- A robot's head nods on a 12 mm cross pin between two bearings. This piece fills the space between pin and bearing, and turns with the head.
- Datum: middle of the yoke, z outward along the pin. An identical piece faces it from the other side of z 0.
- Pin: 11.98 mm diameter.
- Bearing F6802: 15 mm bore, z 24.1 to 29.1; its inner ring is 17.9 mm outside, and its flange faces outward.
- Head bracket: inner face at z 31, clamped toward the middle with 590 N. None of this squeeze may reach the bearings.
- Loads: 330 N radially from a hand on the head; side pushes on the head must end at the bearing's inner ring.
- Two per robot, 2,000 a year. Dry, slow, 30 degrees of travel.

The clamp force needs a stiff path past the bearings, so each sleeve runs all the way from the bracket to the middle, where the two meet end to end. The ring section is π/4 × (14.98² − 12²) = 63 mm², and 590 N gives 9 MPa; where the chamfered ends meet, 38 mm² remain and see 16 MPa. Aluminium 6061-T6 is ample.

I turn it, so that bore and bearing seat are concentric. The outside is 14.98 mm, 0.02 mm free in the bearing: the bearing goes on by hand and can slide along the sleeve. The bore is 12 mm, close on the pin.

From z 29.3 to 31 a collar of 17.5 mm stands 0.2 mm clear of the bearing. It gives a flat ledge of about 1 mm for side pushes, and is smaller than the 17.9 mm inner ring, so it never rubs on the part that stands still.

The collar needs this play. The bearings measure 58.2 mm over their outer faces, and collars that start at z 29.1 would stand just as far apart. With a shoulder turned 0.1 mm short, or a yoke 0.1 mm wide, they would press on the inner rings before the sleeves meet, and part of the squeeze would go through the bearings. From z 29.3 the two collars stand 58.6 mm apart; with shoulders turned to ±0.05 mm, the yoke may measure up to 58.5 mm over its bearings. Side pushes still end at the inner ring, once this play is taken up.

The part in CadQuery (millimetres):

```python
"""Pitch sleeve. From the middle of the yoke, where the two meet: they carry the clamp force from one side of the head bracket to the other, past the bearings."""

import cadquery as cq

EDGE = 0.3
SHOULDER_BEARING = (12, 14.9, 21, 5)
PITCH_BEARING = (15, 17.9, 24, 5)
FLOAT = 0.02
PITCH_FLANGE = 1.1
YOKE_HALF = 28
CHEEK_X = 31
SLEEVE_COLLAR = 17.5
COLLAR_PLAY = 0.2  # between collar and bearing, so that the sleeves meet first

collar = YOKE_HALF + PITCH_FLANGE + COLLAR_PLAY

flange = (
    cq.Workplane("XY", origin=(0, 0, collar))
    .circle(SLEEVE_COLLAR / 2)
    .extrude(CHEEK_X - collar)
    .edges("%CIRCLE")
    .chamfer(EDGE)
)

sleeve = (
    cq.Workplane("XY")
    .circle((PITCH_BEARING[0] - FLOAT) / 2)
    .extrude(collar)
    .faces("<Z")
    .edges()
    .chamfer(EDGE)
    .union(flange)
    .faces("<Z")
    .workplane(origin=(0, 0, 0))
    .hole(SHOULDER_BEARING[0])
    .edges("%CIRCLE")
    .edges(cq.selectors.RadiusNthSelector(0))
    .chamfer(EDGE)
)

result = sleeve
```
